- An AC relay's pull drops to nothing 100 or 120 times a second. This piece must carry an induced current round part of the pole, so that some pull remains.
- Pole part to enclose: 2.0 x 4.0 mm, with 0.5 mm corners at its outer end and sharp ones at the other. It stands 2.1 mm above the core's head.
- Beyond the sharp end, a slot 1.6 mm wide separates it from the rest of the pole.
- The armature closes on the pole's face and must not touch this piece.
- Bobbin recess: 2.0 mm of room on each long side, 1.8 mm beyond the outer end.
- It must stay put under vibration and with the coil near 125 °C.
- Needed: 500,000 a year.

The induced current needs a closed loop of low resistance, so the ring is solid copper with no joint. It is pierced and blanked from 1.8 mm strip.

The band is 1.5 mm wide all round, a section of 2.7 mm². The slot sets that width, leaving 0.1 mm to the other part of the pole. It is also nearly as wide as the strip is thick, which a punch can still cut cleanly. The 1.8 mm thickness uses most of the pole's 2.1 mm height: resting on the core's head, the ring stays 0.3 mm below the armature.

A hole of 1.92 x 3.92 mm gives 0.04 mm of press on each side. Copper grows more than steel when hot, but over 4 mm and 100 °C the difference is only about 0.002 mm, so the grip remains.

The model, in CadQuery:

```python
"""Shading ring."""

import cadquery as cq

CRUSH = 0.04
POLE_W = 2.0
POLE_ENDS = (-4.1, 3.6)
POLE_R = 0.5
SLOT_W = 1.6
SLOT_Y = 0.7
RING_T = 1.8
RING_BAND = 1.5


def ring_outline(grow):
    """The shaded part of the pole, grown all round."""
    near, far = POLE_ENDS[0] - grow, SLOT_Y - SLOT_W / 2 + grow
    return cq.Workplane("XY").center(0, (near + far) / 2).rect(POLE_W + 2 * grow, far - near)


ring_hole = ring_outline(-CRUSH).extrude(RING_T).edges("|Z and <Y").fillet(POLE_R - CRUSH)

ring = ring_outline(RING_BAND).extrude(RING_T).edges("|Z").fillet(0.8).cut(ring_hole)

result = ring
```
